An outdoor equipment cabinet draws its cooling air through a window in a side wall. This part covers the window and holds the filter mat.

- Window: 220 × 78 mm, corner radius 8, in a wall 3.5 mm thick.
- One M3 threaded insert lies in the wall, 45 mm above the window's middle.
- Mat: open-cell foam, 214 × 72 × 5 mm, bonded in from behind.
- Air: up to 80 m³/h inward, with little resistance.
- A cover swings past outside, so nothing may stand more than 5 mm off the wall.
- Sun, rain and dust; fingers stay out.
- A technician changes it with one key.
- 4,000 a year.

The part needs a flat face, a frame behind it and many openings, which is one shot in a simple two-part mould. I use ASA because it stands in the sun. The face is 236 × 98 mm and 2.5 mm thick, so it overlaps the window all round and stays inside the 5 mm limit, even with the screw's head.

A rim 5 mm deep and 2 mm thick drops into the window with 0.3 mm of play a side. It keeps the frame from turning, so one screw is enough to hold the frame on. The screw also carries the weight, about 50 g, since its 3.4 mm hole leaves it only 0.2 mm of play a side. The same rim forms the tray for the mat, with 0.7 mm around it.

Forty slots of 37.9 × 4.5 mm at the front give 68 cm². At 80 m³/h the air passes at 3.3 m/s, and a finger does not fit. The upright bars between them are 3.9 mm wide at the back and give the mat a face to bond to. The air pushes the mat inward, off the bars, so the bond alone holds it. The outer edge, the rim and the slots have draft to leave the mould. With square walls the forty slots would grip it, so they open toward the back by 1° a side, which is 0.04 mm over the face's 2.5 mm.

CAD program (FreeCAD, mm):

```python
"""Wide filter. The origin is the middle of the face's back, which lies on the wall; y runs up and z outward. The window's middle is at y = -2."""

import math
import FreeCAD as App
import Part
from FreeCAD import Vector

CORNERS = ((1, 1), (-1, 1), (-1, -1), (1, -1))
FILTER_WIDE = 236
FILTER_H = 98
FILTER_T = 2.5
FILTER_EDGE = 8
FILTER_SCREW = 43
FILTER_DROP = 2
MAT_T = 5


def tan(degrees):
    return math.tan(math.radians(degrees))


def oblong(width, height, radius, z, u=0, v=0):
    """A closed wire at height z, with its corners rounded if there is a radius."""
    spots = [Vector(u + a * (width / 2 - radius), v + b * (height / 2 - radius), z) for a, b in CORNERS]
    if not radius:
        return Part.makePolygon(spots + spots[:1])
    arcs = []
    for k, centre in enumerate(spots):
        angles = [math.radians(90 * k + turn) for turn in (0, 45, 90)]
        arcs.append([centre + Vector(radius * math.cos(t), radius * math.sin(t), 0) for t in angles])
    edges = []
    for this, following in zip(arcs, arcs[1:] + arcs[:1]):
        edges.append(Part.Arc(*this).toShape())
        edges.append(Part.LineSegment(this[-1], following[0]).toShape())
    return Part.Wire(edges)


def taper(width, height, radius, z0, z1, draft=1.0, u=0, v=0):
    """A rounded block that has these sizes at z0 and draws in toward z1."""
    less = abs(z1 - z0) * tan(draft)
    start = oblong(width, height, radius, z0, u, v)
    end = oblong(width - 2 * less, height - 2 * less, radius and max(radius - less, 0.2), z1, u, v)
    return Part.makeLoft([start, end], True, True)


width = FILTER_WIDE

inner_w, inner_h = width - 2 * FILTER_EDGE - 0.6, FILTER_H - 2 * FILTER_EDGE - 4.6
grille = taper(width, FILTER_H, 14, 0, FILTER_T, 2)
grille = grille.fuse(taper(inner_w, inner_h, 8, 0, -MAT_T, 2, 0, -FILTER_DROP)).removeSplitter()
grille = grille.cut(taper(inner_w - 4, inner_h - 4, 6, -MAT_T, 0, 1, 0, -FILTER_DROP))
bays = round(width / 50)
bay = (inner_w - 10) / bays
slots = [((i + 0.5 - bays / 2) * bay, (j - 3.5) * 8 - FILTER_DROP) for i in range(bays) for j in range(8)]
grille = grille.cut([taper(bay - 4, 4.5, 0, FILTER_T, -1, -1, *p) for p in slots])  # they widen toward the back, to leave the mould
grille = grille.cut(Part.makeCylinder(3.4 / 2, FILTER_T + 2, Vector(0, FILTER_SCREW, -1)))

result = grille
Part.show(result)
```
